- The part ties the two legs of a pallet truck's arched frame together near the top, and holds up the tail of the forged head that the ram lifts.
- Datum: centreline y = 0, forks' top z = 0. The part stands square across the truck.
- Frame above it: flat underside at z = 320.65, inside corners at y = ±50 with a radius of 15, legs falling outward from there at 48°.
- Head's tail: passes through at the centre, 52 wide, from the frame's underside down to z = 284.
- Load: the ram's 30 kN acts 162 mm behind this part and tips the head about another web 91 mm ahead of the ram. The tail then presses down here with 30 × 91/71 = 38 kN.
- Needed: 3,000 a year.

The tail's 38 kN has to reach two sloping legs, which a flat plate does in its own plane. I cut it by laser from 4.76 mm S355 and weld it all round to the frame and the head.

Its outline follows the inside of the arch with 0.05 mm of play, so it locates itself in the jig. A notch 52.6 mm wide takes the tail. The lower edge is straight at z = 235, which makes the web 86 mm deep and leaves 49 mm under the notch.

Each side carries 19 kN in shear: 19,000/(85.6 × 4.76) = 47 MPa on average. The welded-in tail closes the notch again, so the full depth works in bending. The lower edge is 254 mm long between the legs.

The part in FreeCAD (millimetres):

```python
"""Front web."""

import FreeCAD as App
import Part
from FreeCAD import Vector

PLATE_5 = 4.76
PLATE_6 = 6.35
SPREAD = 685
HEAD_TOP = 327
HEAD_HALF = 50
FRAME_BEND = 15
WEB_DEPTH = 92
HEAD_DEPTH = 43
TAIL_HALF = 26
CREASE, SHOULDER = (SPREAD / 2 - PLATE_6, 3), (HEAD_HALF, HEAD_TOP - PLATE_6)  # inside corners of a leg
GAP = 0.05

# The room between the legs of the A-frame
corners = [CREASE, SHOULDER, (-SHOULDER[0], SHOULDER[1]), (-CREASE[0], CREASE[1])]
outline = Part.makePolygon([Vector(0, y, z) for y, z in corners + corners[:1]])
arch = Part.Face(outline).makeOffset2D(-GAP, join=2).extrude(Vector(PLATE_5, 0, 0))
bends = [
    e for e in arch.Edges
    if e.BoundBox.ZMin > SHOULDER[1] - 1 and e.BoundBox.YLength < 1
]
arch = arch.makeFillet(FRAME_BEND - GAP, bends)

# A plate across the arch, above its lower edge
band = Part.makeBox(
    PLATE_5, 2 * CREASE[0], WEB_DEPTH, Vector(0, -CREASE[0], HEAD_TOP - WEB_DEPTH)
)
notch = Part.makeBox(
    PLATE_5,
    2 * TAIL_HALF + 0.6,
    2 * HEAD_DEPTH + 0.1,
    Vector(0, -TAIL_HALF - 0.3, HEAD_TOP - HEAD_DEPTH - 0.05),
)

result = arch.common(band).cut(notch)
Part.show(result)
```
